When a drone's chest compressor is drawn up, its round foot, 95 mm across, must vanish into the belly, and this part lines that recess. Heights count upward from the belly's outer face. The belly is a 0.7 mm plastic shell with a 101.6 mm hole, whose edge the part must hold. The housing above stands on the shell's inner face with a round wall, 102 mm inside and 104 outside. At 17.7 mm lies the housing's floor, with screw points at four places on an 84 mm circle, and the ram's 50 mm tube comes through the middle. The part also keeps the ram's guide bush, 55.7 mm across, from dropping out. The foot's top rests at 9 mm and can overrun to 15. That top is only 50 mm across; at the screws the foot is over 4 mm lower. It is exposed to rain and dirt, and 40 are needed yearly.

Three jobs share one axis: lining the recess, clamping the shell's edge and holding the bush. A single hat-shaped ring does them all, with only four screws. At 40 a year I print it in PA12 powder.

The well is 101 mm outside, to pass the shell's hole, and has a 1.2 mm wall. That leaves 1.8 mm round the foot. A flange 132 mm across and 1.5 thick overlaps the edge of the hole by 15 mm and holds the thin shell up against the housing.

The roof is 1.5 mm thick with its underside at 16.2 mm, just over 1 mm clear of the foot's worst overrun. Its 52.5 mm hole lets the ram pass but is smaller than the bush, which so stays in. The four 3.4 mm screw holes lie in the roof, inside the recess. The screws' heads, 2.4 mm high, hang down to 13.8 mm; the foot under them rises to 10.6 at worst, so they clear it by 3.

CAD program (FreeCAD, mm):

```python
"""Belly ring. Its flange clamps the belly's shell; the well inside it takes the foot. The belly's outer face lies at z = 139."""

import math
import FreeCAD as App
import Part
from FreeCAD import Vector

SHELL = 0.7  # wall after forming
TUB_ROWS = [(1.01, 286), (0.99, 236), (0.945, 200), (0.855, 176), (0.69, 157), (0.52, 145), (0.34, 139)]
BELLY_Z = TUB_ROWS[-1][1]
WELL_D, WELL_WALL, WELL_DEPTH = 101, 1.2, 17  # in the belly, for the foot
SKIRT_Z = BELLY_Z + SHELL
FLOOR_Z = SKIRT_Z + WELL_DEPTH
BELLY_RING_D, BELLY_RING_T, BELLY_HOLE = 132, 1.5, 52.5


def sin(degrees):
    return math.sin(math.radians(degrees))


def cos(degrees):
    return math.cos(math.radians(degrees))


def circle_of(diameter, count, first=0):
    return [(diameter / 2 * cos(first + 360 * k / count), diameter / 2 * sin(first + 360 * k / count)) for k in range(count)]


def rounds(d, z0, z1, places=((0, 0),)):
    """Bosses or holes of one diameter, from z0 to z1."""
    return [Part.makeCylinder(d / 2, abs(z1 - z0), Vector(x, y, min(z0, z1))) for x, y in places]


def turned(profile):
    """Revolves a half section of (diameter, z) about Z."""
    points = [Vector(d / 2, 0, z) for d, z in profile]
    half = Part.Face(Part.makePolygon(points + points[:1]))
    return half.revolve(Vector(0, 0, 0), Vector(0, 0, 1), 360)


BELLY_SCREWS = circle_of(84, 4, 45)

inner, roof, under = WELL_D - 2 * WELL_WALL, FLOOR_Z - BELLY_RING_T, BELLY_Z - BELLY_RING_T
ring = turned([(BELLY_HOLE, roof), (inner, roof), (inner, under), (BELLY_RING_D, under), (BELLY_RING_D, BELLY_Z), (WELL_D, BELLY_Z), (WELL_D, FLOOR_Z - 0.5), (WELL_D - 1, FLOOR_Z), (BELLY_HOLE, FLOOR_Z)])
ring = ring.cut(rounds(3.4, roof, FLOOR_Z, BELLY_SCREWS))

result = ring
Part.show(result)
```
